Design the upper plate of a drone's arm hub; 400 a year, one part for both hubs. It lies 50 mm above a lower plate. Coordinates (x outward, y) run from the aircraft's centre, all mirrored in y.

6 mm shoulder screws: (354, 0), (417, 0), (383.9, 85.5), (398, 174.4), (267, 155), (279, 155). The arms load theirs with 2.6 kN along the plate.

M4 screws: (354, 26), (417, 26), (358.2, 89.5), (409.6, 81.4), (372.3, 178.4), (423.6, 170.3), (296, 155), (330, 155), (363, 155), (456, 70), (227, 60).

A canopy surrounds it: 2 mm wall leaning in 2°, its rim 51 mm lower with corners (260, 90), (243, 116), (219, 171), (292, 171), (352, 217), (437, 204), (468, 98), rounded to 20, 20, 9, 60, 30, 16 and 40 mm. Up to y = 138 its back wall stops at a sill 5.5 mm above the plate's underside. At the rear hub the cross plate under the screws at x = 227 has ears, x 223 to 231 and y 122 to 137, that rise 5 mm above that underside. A 57 mm round sleeve starts at x = 462, its axis 25 mm below the plate.

Hands must reach plugs at x 308 to 320, y up to 55. Electronics sit on top; their leads come from below. A bridge for the satellite antenna is held by M3 screws at (370, 50). A radar hangs under the lower plate: its lead comes up at (388, -48) only, and its screws at (442, 28) are driven from above.

The plate works in its own plane, so a flat 2 mm sheet of 6061-T6 is enough: 2.6 kN on a 6 mm hole is 2,600 / (6 × 2) = 217 MPa in bearing. It is laser-cut, and the 6 mm holes are reamed so that the shoulder screws fit closely and carry the load in shear.

The outline follows the canopy's rim 6 mm inside it. The wall has leaned in 1.8 mm at this height and is 2 mm thick, so about 2 mm stays free. At the back the plate runs out under the sill, which stays 3.5 mm above it. A tongue reaches back between the ears to the screws at x = 227, 2 mm clear of each ear; beside it the plate ends at x = 232, 1 mm clear of them. A 44 mm wide notch from x = 459 keeps clear of the sleeve.

A 56 × 110 mm window with 10 mm corners opens over the plugs. Four 4.2 mm holes round it take clinch nuts for a cover. Two 20 mm holes at (336, ±80) pass the leads to the electronics. Two more 4.2 mm holes at (370, ±50) take clinch nuts for the antenna's bridge, a 14 mm hole passes the radar's lead, and 8 mm holes at (442, ±28) let a driver through to the radar's screws.

CAD program (FreeCAD, mm):

```python
"""Upper plate."""

import math
import FreeCAD as App
import Part
from FreeCAD import Vector

CLEAR = {3: 3.4, 4: 4.5, 5: 5.5}
CLINCH_HOLE = 4.2  # for self-clinching M3 nuts and standoffs
FITTED_D = 6
UP = Vector(0, 0, 1)
BOTH = (1, -1)
ARM_Z = 575  # height of the arms and rails
END_MOTOR_X = 975
SIDE_MOTOR = (517, 926)
SIDE_SWEEP = 9  # degrees that a side arm leans toward its own end
TO_STUB = {"end": 630, "front": 862, "rear": 862}
STUB_CLAMPS = {"end": (9, 72), "front": (11, 101), "rear": (11, 101)}  # from the stub's inner end
ARMS = [
    ("end", -END_MOTOR_X, 0, 180, 1, 1, -46),
    ("front", -SIDE_MOTOR[0], -SIDE_MOTOR[1], 270 - SIDE_SWEEP, 1, -1, -60),
    ("rear", SIDE_MOTOR[0], -SIDE_MOTOR[1], 270 + SIDE_SWEEP, -1, 1, -70),
    ("end", END_MOTOR_X, 0, 0, 1, -1, -14),
    ("rear", SIDE_MOTOR[0], SIDE_MOTOR[1], 90 - SIDE_SWEEP, 1, 1, -44),
    ("front", -SIDE_MOTOR[0], SIDE_MOTOR[1], 90 + SIDE_SWEEP, -1, -1, -105),
]
RAIL_Y = 155
CROSS_X = (110, 227)  # the plates before and behind the battery
PLATE_T = 2
PLUG_BOLT_X = (267, 279)
WEB_SCREWS = (296, 330, 363)
POST_AT = (456, 70)
CROSS_DECK_SCREW_Y = 60
PLATE_INSET, PLATE_TONGUE, PLATE_NOTCH = 6, (222, 120), (459, 44)  # from the canopy's plan; x and y of the tongue on the cross plate; x and width of the notch for the sleeve
UPPER_PLATE_EAR = (232, 135)  # the upper plate reaches under the canopy's sill
PLATE_WINDOW = (312, 0, 56, 110, 10)  # over the plugs: x, y, length, width, corner radius
HATCH_SCREWS = [(x, y) for x in (-29, 29) for y in (-56, 56)]
ENTRY_HOLE = (336, 80, 20)  # on each side, for the leads to the deck: x, y, diameter
RADAR_HOLE = (388, -48, 14)
DRIVER_HOLE = 8
ROOT_CLAMP_SCREW_Y = 26
CANOPY_SIDE, CANOPY_NOSE = 171, 468
CANOPY_PLAN = [(260, 90, 20), (243, 116, 20), (219, CANOPY_SIDE, 9), (292, CANOPY_SIDE, 60), (352, 217, 30), (437, 204, 16), (CANOPY_NOSE, 98, 40)]  # x, y, corner radius
GNSS = (370, 0, 50, 16)
BRIDGE_SCREW_Y = 50
RADAR, RADAR_SCREW_Y = (442, 24, 70, 36), 28  # x, length, width, height


def holes(d, mouths):
    return [Part.makeCylinder(d / 2, PLATE_T, Vector(x, y, 0), UP) for x, y in mouths]


def slab(x, y, z, radius):
    """A block between the limits x, y and z, with its upright corners rounded."""
    height = z[1] - z[0]
    block = Part.makeBox(x[1] - x[0], y[1] - y[0], height, Vector(x[0], y[0], z[0]))
    return block.makeFillet(radius, [e for e in block.Edges if e.BoundBox.ZLength > height / 2])


def span(width, middle=0):
    return middle - width / 2, middle + width / 2


def mirrored(half):
    return half + [(x, -y, radius) for x, y, radius in half[::-1]]


def arm_frame(arm):
    """Where an arm's motor axis crosses it, with x outward."""
    return App.Placement(Vector(arm[1], arm[2], ARM_Z), App.Rotation(UP, arm[3]))


def clamp_points(arm, y=0):
    frame = arm_frame(arm)
    points = [frame.multVec(Vector(s - TO_STUB[arm[0]], y, 0)) for s in STUB_CLAMPS[arm[0]]]
    return [(p.x, p.y) for p in points]


def deck_screws():
    """Where both plates of a hub are screwed to the clamps, webs, posts and cross plate between them."""
    clamps = [p for arm in ARMS[2:5] for s in BOTH for p in clamp_points(arm, s * ROOT_CLAMP_SCREW_Y)]
    others = [*((x, RAIL_Y) for x in WEB_SCREWS), POST_AT, (CROSS_X[1], CROSS_DECK_SCREW_Y)]
    return clamps + [(x, s * y) for x, y in others for s in BOTH]


def core_screws():
    """Where fitted screws go through plate, clamp and stub into a core: they carry the arm's moment in shear, 2.6 kN each at full thrust."""
    return [p for arm in ARMS[2:5] for p in clamp_points(arm)]


def plug_bolts():
    """Where fitted screws take the plates' pull and push into the rail plugs."""
    return [(x, s * RAIL_Y) for x in PLUG_BOLT_X for s in BOTH]


def canopy_plan(inset=0):
    """The canopy's outline at its rim, or a line that runs inside it."""
    corners = mirrored(CANOPY_PLAN)[::-1]
    points = [Vector(x, y, 0) for x, y, radius in corners]
    arcs = []
    for i, (x, y, radius) in enumerate(corners):
        corner = points[i]
        back = (points[i - 1] - corner).normalize()
        ahead = (points[(i + 1) % len(points)] - corner).normalize()
        half = back.getAngle(ahead) / 2
        reach = radius / math.tan(half)
        middle = corner + (back + ahead).normalize() * (radius / math.sin(half) - radius)
        arcs.append((corner + back * reach, middle, corner + ahead * reach))
    edges = []
    for i, arc in enumerate(arcs):
        edges.append(Part.LineSegment(arcs[i - 1][2], arc[0]).toShape())
        edges.append(Part.Arc(*arc).toShape())
    plan = Part.Face(Part.Wire(edges))
    return plan.makeOffset2D(-inset) if inset else plan


def hub_plate():
    """The plate follows the canopy's wall."""
    (tongue_x, tongue_y), (ear_x, ear_y), (notch_x, notch_w) = PLATE_TONGUE, UPPER_PLATE_EAR, PLATE_NOTCH
    thickness = (0, PLATE_T)
    plate = canopy_plan(PLATE_INSET).extrude(UP * PLATE_T)
    ear = slab((ear_x, ear_x + 60), span(2 * ear_y), thickness, 3)
    tongue = slab((tongue_x, tongue_x + 60), span(2 * tongue_y), thickness, 3)
    plate = plate.fuse(ear).fuse(tongue).removeSplitter()
    notch = slab((notch_x, notch_x + 20), span(notch_w), thickness, 2.5)
    cuts = [notch]
    cuts += holes(CLEAR[4], deck_screws())
    cuts += holes(FITTED_D, core_screws() + plug_bolts())
    cuts += holes(RADAR_HOLE[2], [RADAR_HOLE[:2]])
    return plate.cut(cuts)


def make_upper_plate():
    x, y, length, width, radius = PLATE_WINDOW
    cuts = [slab(span(length, x), span(width, y), (0, PLATE_T), radius)]
    cuts += holes(ENTRY_HOLE[2], [(ENTRY_HOLE[0], s * ENTRY_HOLE[1]) for s in BOTH])
    cuts += holes(CLINCH_HOLE, [(x + u, y + v) for u, v in HATCH_SCREWS])
    cuts += holes(DRIVER_HOLE, [(RADAR[0], s * RADAR_SCREW_Y) for s in BOTH])
    cuts += holes(CLINCH_HOLE, [(GNSS[0], s * BRIDGE_SCREW_Y) for s in BOTH])
    return hub_plate().cut(cuts).removeSplitter()


result = make_upper_plate()
Part.show(result)
```
